- Two of these, left and right, carry the control console of a cleaning robot: 5,000 a year.
- Datum: x outward from the centreline, y rearward from the drive axle, z from the floor.
- The console rests on the top face at z 655. Its screw bosses are at x 153, y 146 and 180, and take 4.2 mm screws from below.
- Steel to fix to: a bulkhead's rear face at y 131, which reaches out to x 168, and a 3 mm side frame with its inner face at x 190.
- A handle and its locking pawl move through the space from x 168 to 190, ahead of y 184.
- The pawl's coil spring pushes up against the underside at x 177.6, y 196, with up to 14 N. It needs an M4 screw there as a peg.
- Indoors, sometimes damp.

The tab has to reach from the bulkhead to the side frame without crossing the pawl's space, so it becomes an L. One leg runs back from the bulkhead at x 141 to 166. The other turns outward behind y 186, 2 mm clear of the moving parts, with a 4 mm radius in the inner corner. That radius fills the corner, so the gap there is 1.2 mm.

I cut it from 3.04 mm mild steel and weld it at both ends. The bulkhead end butts over 25 mm. The outer end has an 11 mm tenon that passes through the side frame and sets the height. With both ends held, 14 N from the spring is no load to speak of. The whole frame is powder coated after welding, which keeps the damp off the steel.

Two 4.6 mm holes pass the console's screws. The spring's peg screws into a tapped M4 hole, so the outward leg serves as the spring's backing too.

The piece is flat and has no countersinks or bends. Turned over, it fits the other side, so one drawing covers both hands.

The part in CadQuery (millimetres):

```python
"""Console tab. It bridges from the column bulkhead to the side frame, round the handle's pawl, and backs the pawl's spring.
Here z = 0 is the middle of its thickness, 653.5 above the floor."""

import cadquery as cq

SIDES = (1, -1)
HANGER = 6.35
PLATE = 3.04
CLEAR4 = 4.6
FRAME_X = 190                       # inner face of the side frames
FRAME_OUT = FRAME_X + PLATE
COLUMN_Y = 128
CONSOLE_TAB_Y = 163
CONSOLE_TENON = (190, 201)
CONSOLE_BOSSES = [(s * 153, CONSOLE_TAB_Y + a * 17) for s in SIDES for a in SIDES]
TANG_X = 174.4
PAWL_SEAT = (196, 630)


x, (y0, y1) = CONSOLE_BOSSES[0][0], CONSOLE_TENON
edge = [(x - 12, COLUMN_Y + PLATE), (x + 13, COLUMN_Y + PLATE), (x + 13, y0 - 4), (FRAME_X, y0 - 4), (FRAME_X, y0), (FRAME_OUT, y0), (FRAME_OUT, y1), (FRAME_X, y1),
        (FRAME_X, y1 + 4), (x - 12, y1 + 4)]

tab = cq.Workplane("XY").polyline(edge).close().extrude(PLATE / 2, both=True)
tab = tab.edges(cq.selectors.NearestToPointSelector((x + 13, y0 - 4, 0))).fillet(4)
tab = tab.edges(cq.selectors.NearestToPointSelector((x - 12, y1 + 4, 0))).fillet(12)
tab = (
    tab.faces(">Z").workplane(origin=(0, 0, 0))
    .pushPoints(CONSOLE_BOSSES[:2]).hole(CLEAR4)
    .pushPoints([(TANG_X + HANGER / 2, PAWL_SEAT[0])]).hole(4)
)

result = tab
```
